A scrubber's squeegee swings under a lifting arm. This pin, fixed in the arm, limits the swing and anchors the spring that centres it.

- Datum: underside of the swinging plate, which is 5 mm thick and has a curved slot 13.5 mm wide. The pin runs in it and meets its ends.
- Arm: stainless, 5 mm, its underside 41 mm above the datum, with a 12.2 mm hole.
- Spring: hook of 3 mm wire, 18 mm above the datum, pulling level with up to about 215 N. It must not wander up or down.
- Stop force: up to about 1,300 N sideways in the slot when the squeegee snags.
- Wet, with detergent and grit.
- 400 a year.

Three jobs at three heights make a stepped pin, turned from 304 bar and welded into the arm.

The tip is 12 mm, with 1.5 mm of play in the slot. It changes to 16 mm at a height of 7 mm, 2 mm clear of the plate. At 18 mm a groove 3.5 mm wide and 2 mm deep holds the hook. A 12 mm spigot enters the arm, and the shoulder at 41 mm sets the height. The spigot stands 3 mm proud for the upper weld.

At the groove, 1,300 N × 17 mm on 170 mm³ gives about 130 MPa. The root is the weak spot: 1,300 × 38.5/170 = 295 MPa if the spigot alone carried it, more than 304's yield of roughly 210. The 16 mm shoulder bears on the arm and takes a share, but a pin welded at the spigot alone couldn't count on it, and would be up to 40% over yield. So a second weld, a 3 mm fillet, runs all round the shoulder, under the arm. Its 2.1 mm throat on a 16 mm circle has about 420 mm³, and 1,300 × 38.5/420 gives about 120 MPa, under yield even without the spigot's help.

The model, in CadQuery:

```python
"""Stop pin."""

import cadquery as cq

THICK = 10
PLATE = 5
HOOD_TOP = 96
SQUEEGEE_Z = 40

FOLLOWER_Z = SQUEEGEE_Z + THICK
ARM_UNDER = HOOD_TOP - PLATE
SPRING_RISE = 18
STOP_PIN_D = 16
STOP_TIP_D = 12
SPRING_WIRE = 3
HOOK_GROOVE_W = SPRING_WIRE + 0.5


# Welded to the arm twice: round the spigot on top, and with a 3 mm fillet all round the shoulder below
shoulder, top = ARM_UNDER - FOLLOWER_Z, HOOD_TOP + 3 - FOLLOWER_Z

# Tip and spigot are the two ends of one core
core = cq.Workplane("XY").circle(STOP_TIP_D / 2).extrude(top).edges("%CIRCLE").chamfer(0.5)

body = (
    cq.Workplane("XY", origin=(0, 0, PLATE + 2))
    .circle(STOP_PIN_D / 2)
    .extrude(shoulder - (PLATE + 2))
    .faces("<Z")
    .edges()
    .chamfer(0.5)
)

hook_groove = (
    cq.Workplane("XY", origin=(0, 0, SPRING_RISE - HOOK_GROOVE_W / 2))
    .circle(STOP_PIN_D)
    .circle(12 / 2)
    .extrude(HOOK_GROOVE_W)
)

result = core.union(body).cut(hook_groove)
```
